A robot's arm hangs on this tube, and the shaft that drives its blade runs through it. Positions are along the tube from the arm's centre plane, positive toward the body.

- The arm's beam is 50 mm wide, from −25 to 25.
- A 6202 bearing (35 × 11 mm) sits at the outer end. The crank's boss meets it at −27.
- The shaft inside is up to 19 mm thick.
- A split clamp with a 42 mm bore starts at 49 and grips 36 mm of the tube when the arm is in the middle of its float.
- The gear reducer's sleeve begins at 87. The reducer fixes the shaft lengthwise, and the bearing must take no thrust from that.
- A 6 mm dowel at 71, from the rear, sets the arm's slope to 30°. The arm needs 1.5 mm of float each way until it is clamped.
- Worst load: 180 N m about the tube's axis, and 310 N across it at 350.

400 a year.

Dowel and reducer would fight if both fixed the arm lengthwise. So the dowel stands in a slot of 6 × 9 mm along the tube: it sets the slope but leaves 1.5 mm each way. The reducer then places the shaft, the arm follows, and only afterwards is the clamp closed.

The tube is 112 mm long, from −27 to 85. That stops 2 mm short of the reducer, more than the float. It is turned from thick-walled S235 to 41.96 mm outside and 32 mm inside.

310 N × 301 mm at the clamp's mouth gives about 19 MPa in bending, and together with the twist of 180 N m about 38 MPa, against a yield of 235. The clamp has to carry the 180 N m by friction, which is to be tested at the shortest grip, 34.5 mm, with the arm 1.5 mm outward; the dowel alone would press on the 5 mm wall with about 325 MPa, above yield.

The bearing's seat, 34.98 mm for a press fit, is bored after the tube is welded into the arm, since welding would distort it. The slot is milled then too, so that it is true to the arm.

CAD program (build123d, mm):

```python
"""Shoulder tube. z runs toward the body from the tube's outer end, which lies at -27 from the arm's centre plane; x points up the arm's slope.
The dowel in its slot sets only the arm's slope. The reducer places the crank shaft along its axis, and the tube follows, so their bearings carry no thrust."""

import math
from build123d import *

LEAD_IN = 0.5
SLOPE = 30
ELBOW_X = -252
CLAMP_X0 = -203
CLAMP_GRIP = 36
PINCH_AT = 22
DOWEL_D = 6
DOWEL_FLOAT = 1.5  # each way, in a slot along the shoulder tube
BEAM = 50
TUBE_D = 42
TUBE_PROUD = 2
BEARING_D = 35
BEARING_W = 11
ARM_SEAT = BEARING_D - 0.02


def stepped(steps, inside=False, chamfer=LEAD_IN):
    """Points (radius, height) along diameters (d, from, to), with a lead-in on each edge that stands out."""
    way, points = -1 if inside else 1, []
    for k, (d, z0, z1) in enumerate(steps):
        for z, along, other in ((z0, 1, k - 1), (z1, -1, k + 1)):
            drop = way * (d - steps[other][0]) / 2 if 0 <= other < len(steps) else math.inf
            corner = [(d / 2 - way * chamfer, z), (d / 2, z + along * chamfer)] if drop > 1.5 * chamfer else [(d / 2, z)]
            points += corner[::along]
    return points


def turned(outside, inside=None, chamfer=LEAD_IN):
    """The half section of a turned piece, from its outside and inside diameters."""
    core = stepped(inside, True, chamfer) if inside else [(0, outside[0][1]), (0, outside[-1][2])]
    with BuildSketch(Plane.XZ) as sketch:
        Polygon(*stepped(outside, False, chamfer), *core[::-1], align=None)
    return sketch.sketch


TUBE_X0 = -BEAM / 2 - TUBE_PROUD
TUBE_L = CLAMP_X0 + CLAMP_GRIP - ELBOW_X - TUBE_X0
TUBE_OUT, TUBE_IN = [(TUBE_D - 0.04, 0, TUBE_L)], [(ARM_SEAT, 0, BEARING_W), (32, BEARING_W, TUBE_L)]
DOWEL_AT = TUBE_L - CLAMP_GRIP + PINCH_AT


def dowel_slot():
    """Its outline on the tube's axis, looking along x."""
    with BuildSketch(Plane.YZ) as sketch:
        with Locations((0, DOWEL_AT)):
            SlotCenterToCenter(2 * DOWEL_FLOAT, DOWEL_D, rotation=90)
    return sketch.sketch


with BuildPart() as part:
    revolve(turned(TUBE_OUT, TUBE_IN), Axis.Z)
    extrude(Rot(0, 0, -SLOPE) * dowel_slot(), amount=TUBE_D / 2, mode=Mode.SUBTRACT)

result = part.part
```
